The motor at the tail of our pusher aircraft needs a cover that finishes the fuselage's shape and lets cooling air out. 40 a year.

Measure x aft along the fuselage axis. The outline is round, with radius 35 at x 680 and 17 at x 761.5, in a fair curve. The cover starts at x 695, over a 10 long spigot on the rear shell that lies 1.3 under the outline. The spigot has M2 threads at x 700.5, top and bottom, 2.5 below the outline. Each is in the floor of a notch, 7.4 wide, that starts 4.7 ahead of the thread and is open aft.

Inside are a 54 mm disc at x 705 to 708 and the turning motor, 37.3 across, back to x 737. The propeller's 29 mm hub starts at x 762.5 and must not touch. Air comes through the disc and has to leave past the motor. The cover carries only air loads, and comes off whenever the motor is serviced.

The cover carries almost nothing, so weight, airflow and easy removal decide it. It is a plain PA12 shell, sintered because 40 a year does not pay for a mould, and printed on end so that it stays round over its spigot.

The skin is 1.1 thick, which leaves more than 2.5 mm round the motor. The cover stops at x 759.5, 3 mm ahead of the propeller's hub. Air leaves through that ring, and through two slots of 26 x 5 in the underside at x 730.

Two M2 screws hold it. A countersunk head needs more depth than the skin has, so there is a pad 2.5 thick under each. The pads also reach into the spigot and stop the cover from turning. With the propeller off and both screws out, it slides straight aft.

CAD program (CadQuery, mm):

```python
"""Tail cowl."""

import cadquery as cq

SKIN = 1.1
BOND = 0.1
SLIP = 0.2
HULL = [(3, 16), (100, 37.5), (180, 50.5), (270, 59), (370, 62.5), (480, 58.5), (580, 49.5), (680, 35), (761.5, 17)]
COWL_SEAM = 695
LAP = 10
COWL_LAP = dict(seam=COWL_SEAM, toward=1, angles=(0, 180), d=2, pad=(7, 2.5))
LAP_SCREW = 5.5
LAP_PAD_L = 9
SUNK_HEAD = 2.24
COWL_END = 759.5  # 3 ahead of the propeller's hub
VENT_X, VENT_L, VENT_W, VENT_PITCH = 730, 26, 5, 9  # air outlets under the cowl
SIDES = (1, -1)  # starboard, port
FAR = 100  # reaches past any section


def on_skin(x, angle):
    """On the fuselage's skin, so many degrees round from the top: z out of it, x aft along it."""
    slope = hull_r(x + 0.5) - hull_r(x - 0.5)
    top = cq.Plane(origin=(x, 0, hull_r(x)), xDir=(1, 0, slope), normal=(-slope, 0, 1))
    return cq.Location((0, 0, 0), (1, 0, 0), -angle) * cq.Location(top)


def lap_screws(lap):
    return [on_skin(lap["seam"] + lap["toward"] * LAP_SCREW, angle) for angle in lap["angles"]]


def meridian():
    """Points and outward normals along the fuselage's outline."""
    line = cq.Edge.makeSpline([cq.Vector(x, 0, r) for x, r in HULL])
    return [(line.positionAt(k / 400), line.tangentAt(k / 400).cross(cq.Vector(0, 1, 0))) for k in range(401)]


MERIDIAN = meridian()


def hull_r(x, inset=0.0):
    """The fuselage's radius at x, so far under the skin's outside."""
    points = [p - n * inset for p, n in MERIDIAN]
    k = min(max(sum(p.x < x for p in points), 1), len(points) - 1)
    a, b = points[k - 1], points[k]
    return a.z + (b.z - a.z) * (x - a.x) / (b.x - a.x)


def spindle(rows):
    """A solid of revolution about x through rows of (x, radius)."""
    return (
        cq.Workplane("XZ")
        .moveTo(rows[0][0], 0)
        .lineTo(*rows[0])
        .spline(rows[1:], includeCurrent=True)
        .lineTo(rows[-1][0], 0)
        .close()
        .revolve(360, (0, 0, 0), (1, 0, 0))
    )


def hull(x0, x1, inset=0.0):
    """The fuselage's body between two stations."""
    steps = max(round((x1 - x0) / 22), 3)
    stations = [x0 + (x1 - x0) * k / steps for k in range(steps + 1)]
    return spindle([(x, hull_r(x, inset)) for x in stations])


def lap_pads(lap):
    """Thicken the outer shell under its screws, and key it on the spigot."""
    (w, t), seam = lap["pad"], lap["seam"]
    pad = cq.Workplane("XY").box(LAP_PAD_L, w, t).translate((0, 0, -t / 2))
    body = hull(seam - 2 * LAP, seam + 2 * LAP, SKIN / 2)
    return [cq.Workplane(obj=pad.val().moved(at)).intersect(body) for at in lap_screws(lap)]


def lap_holes(lap):
    """Countersunk, so that the heads lie flush."""
    clear, head = (lap["d"] + 2 * SLIP) / 2, SUNK_HEAD * lap["d"] / 2
    hole = (
        cq.Workplane("XZ")
        .polyline([(0, 1), (head, 1), (head, -BOND), (clear, clear - head - BOND), (clear, -LAP), (0, -LAP)])
        .close()
        .revolve(360, (0, 0, 0), (0, 1, 0))
    )
    return [cq.Workplane(obj=hole.val().moved(at)) for at in lap_screws(lap)]


def shell(x0, x1, outer=0.0, inner=SKIN):
    return hull(x0, x1, outer).cut(hull(x0 - 1, x1 + 1, inner))


cowl = shell(COWL_SEAM, COWL_END)
for pad in lap_pads(COWL_LAP):
    cowl = cowl.union(pad)
for hole in lap_holes(COWL_LAP):
    cowl = cowl.cut(hole)

vents = (
    cq.Workplane("XY")
    .pushPoints([(VENT_X, side * VENT_PITCH / 2) for side in SIDES])
    .slot2D(VENT_L, VENT_W)
    .extrude(-FAR)
)

result = cowl.cut(vents)
```
